A surgical robot rolls its endoscope about its own axis through a pair of gears. This part holds endoscope and pinion in mesh, inside a case that is steamed after each use. Datum: endoscope axis; x toward the pinion.

- Endoscope: 9.96 mm across, with a 13 mm shoulder that rests on this part's top. The gear wheel on it runs just below.
- Pinion 13.75 mm from the axis: 4 mm journal with a 5.4 mm collar beneath. The collar must not rub. The pinion's lower end, 8.94 mm across, turns in a 9 mm bore of the base.
- Three posts of 6.96 mm rise from a base at (4.5, ±13) and (24.5, 0), and end 1.5 mm above this part's underside. M3 screws come up through them into the case, whose bosses press 5 mm above the underside.
- Loads: 38 N sideways on the endoscope, 15 N down on its shoulder, and 52 N between the gears' teeth at the roll drive's rated 0.4 Nm.
- Roll at 50 rpm, back and forth; no grease.
- Case inside: 45 mm across, centred at x = 13.2.
- 20 a year.

At 50 rpm and 90 N the endoscope needs no ball bearing. Of these, 38 N come from outside and 52 N, at worst in line with them, from the teeth just below. The pressure in a 10 mm bore 5 mm long is 90 / (10 × 5) = 1.8 MPa. So the whole part is the bearing. It was meant to be milled from PPSU, which bears steam but is no bearing plastic: run dry, it wears several times as fast as PEEK. Before the part is made, its stock must change to bearing-grade PEEK, which runs dry at this pressure and speed and bears steam too. The sizes stay.

The 10 mm bore leaves 0.04 mm on the endoscope, and its top face takes the 13 mm shoulder. The pinion's bore is 4.1 mm. Both are cut in one clamping with the post seats, so in this part the 13.75 mm gear centres depend on one setup. The pinion's lower end turns in the base, so the base's bore must lie as true to its posts. The base was meant to be PPSU too, and its bore runs dry under about half the teeth's 52 N, so its stock must change to the same PEEK. A recess 6 mm across and 0.3 mm deep keeps the pinion's collar from rubbing.

Seats of 7 mm, 1.5 mm deep, drop over the three posts and locate the part. The screws pass through 3.4 mm holes and clamp base, bridge and case together.

The outline is a band drawn round the three posts and the endoscope bore, 4.6 mm round each post, and it stays inside the case.

CAD program (FreeCAD, mm):

```python
"""Scope bridge. Is the plain bearing of endoscope and pinion. Its underside lies at z = 27.2."""

import math
import FreeCAD as App
import Part
from FreeCAD import Vector

UP = Vector(0, 0, 1)

CLEAR = {2.2: 3, 2.9: 3.3, 3: 3.4, 4: 4.5, 5: 5.5, 6: 6.6, 8: 9, 10: 11}
GUIDE_DECK_Z = 27.2
POST_TOP = 28.7
GUIDE_DECK_TOP = 32.2
MODULE = 0.5
WHEEL_TEETH = 33
PINION_TEETH = 22
GEAR_CENTRES = MODULE * (WHEEL_TEETH + PINION_TEETH) / 2
POST = 7
CAPSTAN_R = 2
MOTORS = [(GEAR_CENTRES, 0)]  # the pinion's place
POSTS = [(4.5, 13), (4.5, -13), (24.5, 0)]


def band(wheels):
    """The outline of a band laid anticlockwise round wheels (x, y, r). It passes a wheel with a negative r on the hollow side."""
    following = [*wheels[1:], wheels[0]]
    runs, edges = [], []
    for (ax, ay, ar), (bx, by, br) in zip(wheels, following):
        a = math.atan2(by - ay, bx - ax) - math.asin((br - ar) / math.hypot(bx - ax, by - ay))
        out = Vector(math.sin(a), -math.cos(a), 0)
        runs.append((Vector(ax, ay, 0) + out * ar, Vector(bx, by, 0) + out * br, out))
    for (start, end, out), after, (x, y, r) in zip(runs, [*runs[1:], runs[0]], following):
        edges.append(Part.LineSegment(start, end).toShape())
        if (after[0] - end).Length > 1e-6:
            halfway = out + after[2]
            halfway.normalize()
            edges.append(Part.Arc(end, Vector(x, y, 0) + halfway * r, after[0]).toShape())
    return Part.Face(Part.Wire(edges))


def prism(face, low, high):
    """Extrudes a plan from z = low to z = high."""
    return face.translated(UP * low).extrude(UP * (high - low))


def clear(part, points, size, depth):
    """Clearance holes, up from the underside."""
    for x, y in points:
        part = part.cut(Part.makeCylinder(CLEAR[size] / 2, depth, Vector(x, y, GUIDE_DECK_Z)))
    return part


def seat(part, points, d, depth, lead=0.4):
    """A reamed or bored seat with its lead-in."""
    for x, y in points:
        at = Vector(x, y, GUIDE_DECK_Z)
        part = part.cut(Part.makeCylinder(d / 2, depth, at))
        if lead:
            part = part.cut(Part.makeCone(d / 2 + lead, d / 2, lead, at))
    return part


def post_seats(part, posts):
    part = seat(part, posts, POST, POST_TOP - GUIDE_DECK_Z, lead=0)
    return clear(part, posts, 3, GUIDE_DECK_TOP - GUIDE_DECK_Z)


left, right, front = POSTS
part = prism(band([(*left, 4.6), (0, 0, 8), (*right, 4.6), (*front, 4.6)]), GUIDE_DECK_Z, GUIDE_DECK_TOP)
part = seat(part, [(0, 0)], 10, GUIDE_DECK_TOP - GUIDE_DECK_Z, lead=0.3)
part = seat(part, MOTORS, 6, 0.3, lead=0)
part = seat(part, MOTORS, 2 * CAPSTAN_R + 0.1, GUIDE_DECK_TOP - GUIDE_DECK_Z, lead=0)
part = post_seats(part, POSTS)

result = part.removeSplitter()
Part.show(result)
```
